Sheet for the wound stator of a five-phase hybrid stepper motor; full step 0.72°.

- The stack is 26 mm long, of identical sheets that hold together before clamping.
- Rotor: 25 mm diameter, 50 teeth, each 0.66 mm wide; air gap 0.05 mm.
- Ten coils, two opposite ones to a phase. Each has 50 turns of 0.265 mm wire, wound in place with a 0.9 mm needle, over insulation about 0.8 mm thick.
- End caps centre the stack at its corners, in 50 mm lips. The frame is 42 mm square. The front cap's face has eight pits for pegs, 2.4 mm wide and 1 mm deep, at (±18, ±11.5) and (±11.5, ±18) mm from the axis.
- Four M3 screws pass through on a 31 mm square.
- The sides of the stack are the motor's outside, in dry indoor air.
- 260,000 sheets a year.

At 260,000 a year a progressive die is the obvious route. Sheets of 0.5 mm M400-50A limit eddy currents, and 52 of them make 26 mm.

- Ten equal pole spacings would be five rotor pitches each, with every phase alike. I use steps of 4.6, 5.6, 4.6, 5.6 and 4.6 pitches (33.12 and 40.32°), twice over, which offsets neighbours by three fifths of a pitch and keeps opposite poles in line.
- Each pole has four teeth, 2.6 mm of iron in all, so its neck is 2.7 mm. The yoke carries half of that flux and is 2.1 mm at the flats.
- Shoes 5.4 mm wide just hold the four teeth and leave mouths of at least 1.8 mm for the needle.
- The bore is ground to 25.1 mm and the corners to 49.98 mm on the finished stack, since they set the air gap. The sheet leaves the die with a bore of 25.0 mm and corners on 50.08 mm, which leaves 0.05 mm a side to grind. Stamped at the finished sizes it would have no stock, and taking 0.05 mm a side off that bore would double the air gap to 0.1 mm.
- Eight half-sheared pegs lock each sheet to the next. Those of the front sheet stand 0.25 mm out of the stack, into the front cap's pits. Screw holes are 3.4 mm. The outside is painted against rust.

The model, in build123d:

```python
"""Stator lamination. Ten poles of four teeth each; the teeth of neighbours are offset by three fifths of a pitch."""

from math import cos, hypot, pi, radians, sin, sqrt
from build123d import *

frame = 42
bolt_square = 31
threads = {2: (0.4, 1.6, 2.2), 2.5: (0.45, 2.05, 2.9), 3: (0.5, 2.5, 3.4), 4: (0.7, 3.3, 4.5)}
press = 0.02  # of the pegs in their pits, on the diameter
lip_play = 0.02  # of the stack between the caps' lips
grind_stock = 0.05  # a side, ground off the bore and corners of the finished stack
stack_corner_d = 50
tie_thread = 3
sheet_t = 0.5
rotor_d, air_gap, rotor_teeth, tooth_share = 25, 0.05, 50, 0.42
stator_tooth_depth = 0.6
pole_teeth = 4
tooth_pitch = 360 / rotor_teeth
tooth_width = tooth_share * pi * rotor_d / rotor_teeth
stator_bore = rotor_d + 2 * air_gap
narrow_step, wide_step = (4 + 3 / 5) * tooth_pitch, (5 + 3 / 5) * tooth_pitch
pole_angles = [half + (k + 1) // 2 * narrow_step + k // 2 * wide_step for half in (0, 180) for k in range(5)]
pole_width, shoe_width, shoe_back, yoke_d, slot_fillet = 2.7, 5.4, 13.7, 37.8, 0.4
peg_d = 1.5
peg_height = 0.25
peg_spot = (18, 11.5)


def polar(r, angle):
    return r * cos(radians(angle)), r * sin(radians(angle))


def on_pole(angle, along, across):
    """A point that is given along and across the pole at that angle."""
    (x, y), (dx, dy) = polar(along, angle), polar(across, angle + 90)
    return x + dx, y + dy


bolt_spots = [(x * bolt_square / 2, y * bolt_square / 2) for x, y in ((1, 1), (-1, 1), (-1, -1), (1, -1))]
peg_spots = [(x * a, y * b) for a, b in (peg_spot, peg_spot[::-1]) for x in (1, -1) for y in (1, -1)]
slots = list(zip(pole_angles, [*pole_angles[1:], 360]))


def frame_outline(z, corners):
    with BuildSketch(Plane.XY.offset(z)) as outline:
        Rectangle(frame, frame)
        Circle(corners / 2, mode=Mode.INTERSECT)
    return outline.sketch


def discs(z, d, spots=((0, 0),)):
    with BuildSketch(Plane.XY.offset(z)) as pattern:
        with Locations(*spots):
            Circle(d / 2)
    return pattern.sketch


def slot_outline(first, second, inset, shoe, z=0, corner=slot_fillet, mouth=True):
    """The winding slot between the poles at two angles, drawn in by inset, with its mouth between shoes of that width."""
    side, back, r = pole_width / 2 + inset, shoe_back + inset, yoke_d / 2 - inset
    wall = [(sqrt(r ** 2 - side ** 2), side), (back, side), (back, shoe / 2), *([(rotor_d / 2 - 1, shoe / 2)] if mouth else [])]
    points = [*(on_pole(first, u, v) for u, v in wall), *(on_pole(second, u, -v) for u, v in reversed(wall))]
    with BuildSketch(Plane.XY.offset(z)) as slot:
        with BuildLine():
            Polyline(*points)
            ThreePointArc(points[-1], polar(r, (first + second) / 2), points[0])
        make_face()
        fillet([v for v in slot.vertices() if any(hypot(v.X - x, v.Y - y) < 0.01 for x, y in points[:2] + points[-2:])], corner)
    return slot.sketch


def interlocked(outline, spots):
    """A sheet with half-sheared pegs, which sit in the pits of the next sheet."""
    with BuildPart() as sheet:
        extrude(outline, sheet_t)
        extrude(discs(sheet_t, peg_d + press, spots), peg_height)
        extrude(discs(0, peg_d, spots), peg_height, mode=Mode.SUBTRACT)
    return sheet.part


def pole_grooves():
    """The gaps between the four teeth of every pole."""
    with BuildSketch() as grooves:
        with Locations(*(Rot(0, 0, angle) for angle in pole_angles)):
            with PolarLocations(stator_bore / 2, pole_teeth - 1, -tooth_pitch, (pole_teeth - 1) * tooth_pitch):
                Rectangle(2 * stator_tooth_depth, pi * stator_bore / rotor_teeth - tooth_width)
    return grooves.sketch


with BuildSketch() as outline:
    add(frame_outline(0, stack_corner_d - lip_play + 2 * grind_stock))
    Circle(stator_bore / 2 - grind_stock, mode=Mode.SUBTRACT)
    add([slot_outline(first, second, 0, shoe_width) for first, second in slots], mode=Mode.SUBTRACT)
    add(pole_grooves(), mode=Mode.SUBTRACT)
    with Locations(*bolt_spots):
        Circle(threads[tie_thread][2] / 2, mode=Mode.SUBTRACT)

result = interlocked(outline.sketch, peg_spots)
```
